Turning a 10-24 UNC stainless screw moves this part, which pulls the cord that closes a prosthetic finger. With the screw's axis as datum, a fixed 2.5 mm steel rod runs parallel at (1.4, −6.4), the 0.8 mm cord leaves upward at (−2.2, −7.1) and ends below in a stopper knot, and a channel limits the part to 4 mm on either side and 4 mm behind the screw; it needs at least 20 mm of travel between rubber rings 27.5 mm apart. The part moves at up to 17 mm/s, the cord pulls with up to 67 N in motion and 87 N at rest, and 600 are required yearly.

The cord pulls 7.4 mm beside the screw, so at 87 N the nut is tilted by about 650 N mm. The thread alone would bind. The nut therefore also slides on the steel rod, which steadies it and keeps it from turning.

Phosphor bronze runs well on both stainless thread and hardened rod. Thread and rod bore are cut in one milling set-up, because they must be parallel. The rod's bore is 2.53 mm, a close sliding fit.

A height of 6.5 mm leaves 21 mm of travel and gives six turns of thread. The body is 7.2 mm wide, 0.4 mm clear of the channel on each side, and reaches 8.5 mm forward to enclose the rod.

Under the cord's hole the corner is cut away, which leaves a 3 mm thick lug. The knot sits in that recess, within the nut's height, so it costs no travel. The hole is 1 mm across and countersunk on top, where the cord might otherwise chafe.

The part in FreeCAD (millimetres):

```python
"""Drive nut. It slides on a rod beside the tendon, which takes the pull's moment off the thread."""

import FreeCAD as App
import Part
from FreeCAD import Vector

CORD = 0.8
FRAME_L = 29.5
LEAD_D = 4.826
STROKE = 21
ROD_BORE = 2.53
BUFFER = 1
NUT_W = 7.2
NUT_H = FRAME_L - STROKE - 2 * BUFFER
NUT_LUG = 3
NUT_REACH = 8.5
ROD_AT = (1.4, -6.4)
CORD_AT = (-2.2, -7.1)
KNOT_CORNER = (-0.7, -3.6, 2)


def plate_outline(corners):
    """Face in XY with square corners, each given as x, y and its radius."""
    points = [Vector(x, y, 0) for x, y, r in corners]
    arcs = []
    for i, (x, y, r) in enumerate(corners):
        p = points[i]
        to_last = (points[i - 1] - p).normalize()
        to_next = (points[(i + 1) % len(points)] - p).normalize()
        inward = to_last + to_next
        centre = p + inward * r
        middle = centre - inward.normalize() * r
        arcs.append((p + to_last * r, middle, p + to_next * r))

    edges = []
    for i, (start, middle, end) in enumerate(arcs):
        edges.append(Part.Arc(start, middle, end).toShape())
        edges.append(Part.LineSegment(end, arcs[(i + 1) % len(arcs)][0]).toShape())
    return Part.Face(Part.Wire(edges))


def nut_corners():
    half = NUT_W / 2
    return [(-half, -NUT_REACH, 1.4), (half, -NUT_REACH, 2.1), (half, half, 3.5), (-half, half, 3.5)]


def hole(radius, at=(0, 0)):
    return Part.makeCylinder(radius, NUT_H + 2, Vector(at[0], at[1], -NUT_H - 1))


nut = plate_outline(nut_corners()).extrude(Vector(0, 0, -NUT_H))

# room for the tendon's knot
x, y, r = KNOT_CORNER
knot_room = plate_outline([(x - 10, y - 10, r), (x, y - 10, r), (x, y, r), (x - 10, y, r)])
knot_room.translate(Vector(0, 0, -NUT_LUG))
nut = nut.cut(knot_room.extrude(Vector(0, 0, -NUT_H)))

nut = nut.cut(hole(LEAD_D / 2))
nut = nut.cut(hole(ROD_BORE / 2, ROD_AT))

cord_r = CORD / 2 + 0.1
sink = CORD - cord_r  # 90 degree countersink
nut = nut.cut(hole(cord_r, CORD_AT))
nut = nut.cut(Part.makeCone(cord_r, CORD, sink, Vector(CORD_AT[0], CORD_AT[1], -sink)))

result = nut.removeSplitter()
Part.show(result)
```
